- Inner panel of a survey drone's removable left wing.
- Datum: x forward, distances out from the centreline, heights from the chord plane.
- E205 section; at 122 mm it meets a glued plywood rib (x −14 to −223), at 339 mm the outer panel (x −36 to −153) and, behind that, an aileron (to x −205) that swings 0.8 mm clear of this panel.
- Two 10 mm spars at x −62 and −125, height 4.5, reach out to 265 mm and slide in dry at each rigging.
- Two 6 mm tubes at x −76 and −94, height 2.6, start at 190 mm and run on outward, glued.
- The outer panel's mouth has 1.4 mm walls and takes spigots up to 8.5 mm long, short of its servo's box.
- A fuselage catch enters through the root rib as the wing slides on: 19 mm wide about x = −93, out to 141 mm, with ears 27 mm wide that lift 1.5 mm.
- A servo lead enters at x −104, height 9.5.
- Lift 35 N, acting 360 mm out.
- 100 a year.

This panel passes the wing's bending from the tubes to the spars. About the root, 35 N x 0.24 m = 8.4 N·m; over the spars' 143 mm of grip that is 59 N at their outer ends, some 30 N each. Sleeves with 1 mm walls stand on webs from skin to skin, so the load reaches both skins. The tubes overlap the spars by 75 mm.

PA12, sintered standing on the root, keeps the bores round. Skins are 0.8 mm, backed by four diagonal webs; the webs that carry the tubes are 1.2 mm.

Spar bores are 10.3 mm wide and end 2.5 mm beyond the spars, so the root closes first. Holes behind the blind ends, 6 and 4 mm, let a rod push the powder out. Hollow spigots 8 mm long lap into the outer panel.

The catch gets a slot 19.6 mm wide in the lower skin and a wider pocket for its ears. The web at x = −94 starts only outboard of it.

CAD program (FreeCAD, mm):

```python
"""Left inner wing: x forward, z out from the centreline.

The right panel is built first, with y up from the chord plane; the left one is its mirror image, with y down.
"""

import math
import FreeCAD as App
import Part
from FreeCAD import Vector

SKIN, WEB, WALL = 0.8, 0.8, 1.0  # skins, their webs, sleeves and spigots
RIB = 1.2
LAP = 8
FLANGE = 2
FIT, LEAD_IN = 0.3, 0.4  # play of a printed bore or pocket; chamfer at its mouth
END_ROOM, POWDER_HOLE = 2.5, 4  # a spar's bore is this much deeper than the spar goes; escape holes for powder, air and glue
STATIONS = [0, 1.1, 4, 11, 21.5, 34, 48, 63, 82, 100]
E205 = ((0, 1.6, 3.4, 5.8, 7.6, 8.2, 7.4, 5.5, 2.8, 0), (0, -1.0, -1.7, -2.3, -2.4, -2.2, -1.8, -1.3, -0.7, 0))
EDGE = 1.0  # trailing edges are blunt
ROOT = 120
MIDDLE = 339
OUTER = 578
ROOT_RIB = 2
WING_PLAN = [(ROOT, -14, -223), (OUTER, -60, -186)]
SPAR_X, SPAR_Y, SPAR = (-62, -125), 4.5, (10, 8, 530)  # outside, bore, length
SPAR_ESCAPE, ESCAPE_LENGTH = 6, 9  # escape holes behind the bores
TUBE_X, TUBE_Y, TUBE, TUBE_START = (-76, -94), 2.6, (6, 4, 400), 190
INNER_WEBS = [(-56, -44), (-133, -150), (-168, -153), (-172, -192)]  # diagonals: x below, x above
WING_SPIGOTS = {MIDDLE: [(-71, -30), (-150, -108)], OUTER: [(-71, -55), (-144, -99)]}  # at each seam, their places along the chord
LAP_PLANS = {MIDDLE: WING_PLAN, OUTER: [(span, *WING_PLAN[1][1:]) for span in (ROOT, OUTER)]}  # the tip's lap runs parallel, so that it slides in
COLLAR = 1.4  # wall of the outer wing round the spigots
FINGER_DISH = (-83, 156, 18, 0.8)
LATCH_X = -93
LATCH_WIDTH = 19
LATCH_PAD = (110, 141)
LATCH_TOP = 1.7
LATCH_ARM = 3.6
LATCH_EAR = 4
AILERON_HINGE = App.Placement(Vector(-153.5, 2.6, MIDDLE), App.Rotation(Vector(0, 1, 0), 1.5))


def block(xs, ys, zs):
    return Part.makeBox(*(abs(b - a) for a, b in (xs, ys, zs)), Vector(min(xs), min(ys), min(zs)))


def about(size, centre=0):
    return centre - size / 2, centre + size / 2


def flare(place, way, d):
    """The lead-in of a bore that runs inward from a place on a panel's inner (-1) or outer (1) end."""
    return Part.makeCone(d / 2 + LEAD_IN, d / 2 - 0.1, LEAD_IN + 0.1, place, Vector(0, 0, -way))


def glide(xs, ys, x):
    """A smooth curve through the points of a table."""
    rates = [(b - a) / (q - p) for a, b, p, q in zip(ys, ys[1:], xs, xs[1:])]
    slopes = [rates[0], *((p * (c - b) + q * (b - a)) / (c - a) for p, q, a, b, c in zip(rates, rates[1:], xs, xs[1:], xs[2:])), rates[-1]]
    k = min(max(sum(a <= x for a in xs) - 1, 0), len(xs) - 2)
    h = xs[k + 1] - xs[k]
    t = (x - xs[k]) / h
    return (1 - t) ** 2 * ((1 + 2 * t) * ys[k] + t * h * slopes[k]) + t * t * ((3 - 2 * t) * ys[k + 1] + (t - 1) * h * slopes[k + 1])


def inward(curve, x, wall, step=0.01):
    return curve(x) - wall * math.hypot(1, (curve(x + step) - curve(x)) / step)


def edges_at(plan, span):
    (s0, *inner), (s1, *outer) = plan
    return [a + (b - a) * (span - s0) / (s1 - s0) for a, b in zip(inner, outer)]


def aerofoil(foil, lead, trail, wall=0):
    """Points from the upper trailing edge round the nose to the lower one; with a wall, those of the room inside."""
    chord, roots = lead - trail, [math.sqrt(u / 100) for u in STATIONS]
    upper, lower = [lambda d, ys=ys, s=s: glide(roots, ys, math.sqrt(d / chord)) * chord / 100 + s * EDGE / 2 * d / chord for ys, s in zip(foil, (1, -1))]
    first, last = 2 * wall, chord
    while wall and upper(last) - lower(last) < 2 * wall + EDGE:
        last -= 0.05
    back = [first + (last - first) * (1 - math.cos(math.radians(12 * k))) / (1 - math.cos(math.radians(144))) for k in range(13)]
    top = [(lead - d, inward(upper, d, wall)) for d in back]
    low = [(lead - d, inward(lower, d, -wall)) for d in back]
    return top[:0:-1] + [(top[0][0], (top[0][1] + low[0][1]) / 2)] + low[1:]


def ring(points):
    curve = Part.BSplineCurve()
    curve.interpolate(Points=points, Parameters=[float(k) for k in range(len(points))])
    return Part.Wire([curve.toShape(), Part.makeLine(points[-1], points[0])])


def section(foil, plan, span, wall=0):
    return ring([Vector(x, y, span) for x, y in aerofoil(foil, *edges_at(plan, span), wall)])


def panel(foil, plan, start, end, wall=0):
    return Part.makeLoft([section(foil, plan, span, wall) for span in (start, end)], True, True)


def behind(hinge, distance):
    """All that lies further than this behind a hinge line."""
    return block((-90, -distance), (-25, 25), (-20, 320)).transformed(hinge.toMatrix())


def webs(lines, start, end, thick=WEB + 0.1):
    """Straight webs from the lower skin to the upper."""
    sheets = []
    for below, above in lines:
        sheet = block(about(thick), about(45), (start, end))
        sheet = sheet.rotated(Vector(0, 0, 0), Vector(0, 0, 1), math.degrees(math.atan2(below - above, 24)))
        sheets.append(sheet.translated(Vector((below + above) / 2, 6, 0)))
    return sheets


def cells(start, end):
    """The room in the inner wing, with a flange for the glue at each end; beside the aileron the flange is only a lip, so that the powder blows through."""
    outlet = panel(E205, WING_PLAN, end - FLANGE - 1, end + 2, RIB).common(behind(AILERON_HINGE, FLANGE))
    return [panel(E205, WING_PLAN, start + FLANGE, end - FLANGE, SKIN), panel(E205, WING_PLAN, start - 1, end + 1, FLANGE), outlet]


def spigots(seam, way):
    """Hollow spigots that lap inside the outer wing's collar, ahead of its tubes and behind them."""
    plan, depth, span = LAP_PLANS[seam], COLLAR + FIT / 2, about(2 * LAP + 4, seam)
    outside = Part.makeLoft([section(E205, plan, seam + way * z, wall) for z, wall in ((-FLANGE, depth), (LAP - 1, depth), (LAP, depth + LEAD_IN))], True, True)
    inside = panel(E205, plan, seam - LAP - 1, seam + LAP + 1, depth + WALL)
    laps = []
    for aft, front in WING_SPIGOTS[seam]:
        lap = outside.common(block((aft, front), (-20, 20), span))
        room = inside.common(block((aft + WALL, front - WALL), (-20, 20), span))
        laps.extend(lap.cut(room).Solids)
    return laps


def dish(x, span, d, depth, wall=0):
    """A shallow dimple in the wing's underside; with a wall, the skin behind it."""
    lead, trail = edges_at(WING_PLAN, span)
    skin = glide([math.sqrt(u / 100) for u in STATIONS], E205[1], math.sqrt((lead - x) / (lead - trail))) * (lead - trail) / 100 - EDGE / 2 * (lead - x) / (lead - trail)
    radius = (d * d / 4 + depth * depth) / (2 * depth)
    return Part.makeSphere(radius + wall, Vector(x, skin + depth - radius, span))


def mouths(xs, y, d, span, way):
    """Lead-ins of the bores in a panel's inner (-1) or outer (1) end."""
    return [flare(Vector(x, y, span), way, d) for x in xs]


def bores(xs, y, d, start, end):
    """Cylinders along the span, with their seams at the top, in the webs."""
    return [Part.makeCylinder(d / 2, end - start, Vector(x, y, start)).rotated(Vector(x, y, start), Vector(0, 0, 1), 90) for x in xs]


def escapes(xs, y, d, *spans):
    """Across the sleeves of tubes of that diameter, into the cells on both sides."""
    half = d / 2 + RIB + 0.6
    return [Part.makeCylinder(POWDER_HOLE / 2, 2 * half, Vector(x - half, y, span), Vector(1, 0, 0)) for x in xs for span in spans]


def make_right_inner_wing():
    start, spar_end = ROOT + ROOT_RIB, SPAR[2] / 2 + END_ROOM

    # cells
    room, *ends = cells(start, MIDDLE)
    room = room.fuse(ends)
    room = room.cut(webs([*INNER_WEBS, *zip(SPAR_X, SPAR_X)], ROOT, MIDDLE + 2))
    for x, first in zip(TUBE_X, (ROOT, LATCH_PAD[1] + 3)):
        room = room.cut(webs([(x, x)], first, MIDDLE + 2, RIB))  # they carry the tubes, and back the skin where a hand works the latch
    room = room.cut(bores(SPAR_X, SPAR_Y, SPAR[0] + FIT + 2 * WALL, ROOT, spar_end + 2))
    room = room.cut(bores(TUBE_X, TUBE_Y, TUBE[0] + FIT + 2 * WALL, TUBE_START - 2, MIDDLE + 2))
    room = room.cut(dish(*FINGER_DISH, SKIN))

    wing = panel(E205, WING_PLAN, start, MIDDLE).cut(room)
    wing = wing.fuse(spigots(MIDDLE, 1)).removeSplitter()
    wing = wing.cut([*bores(SPAR_X, SPAR_Y, SPAR[0] + FIT, ROOT, spar_end), *bores(TUBE_X, TUBE_Y, TUBE[0] + FIT, TUBE_START, MIDDLE + 1)])
    wing = wing.cut([*bores(SPAR_X, SPAR_Y, SPAR_ESCAPE, spar_end - 1, spar_end + ESCAPE_LENGTH),  # through each floor and the web behind it, so that a rod pushes the powder out
                     *bores(TUBE_X, TUBE_Y, POWDER_HOLE, TUBE_START - ESCAPE_LENGTH, TUBE_START + 1)])
    wing = wing.cut([*escapes(SPAR_X, SPAR_Y, SPAR[0], (start + spar_end) / 2), *escapes(TUBE_X, TUBE_Y, TUBE[0], (TUBE_START + MIDDLE) / 2)])  # halfway along each bore
    wing = wing.cut([*mouths(SPAR_X, SPAR_Y, SPAR[0] + FIT, start, -1), *mouths(TUBE_X, TUBE_Y, TUBE[0] + FIT, MIDDLE, 1), dish(*FINGER_DISH)])
    wing = wing.cut([block(about(LATCH_WIDTH + 2 * FIT, LATCH_X), (-10, 0), (ROOT, LATCH_PAD[1] + 2 * FIT)),
                     block(about(LATCH_WIDTH + 2 * LATCH_EAR + 2 * FIT, LATCH_X), (LATCH_TOP - LATCH_ARM - FIT, 5), (ROOT, start + FLANGE + 1))])
    return wing


part = make_right_inner_wing()

result = part.mirror(Vector(0, 0, 0), Vector(0, 1, 0))
Part.show(result)
```
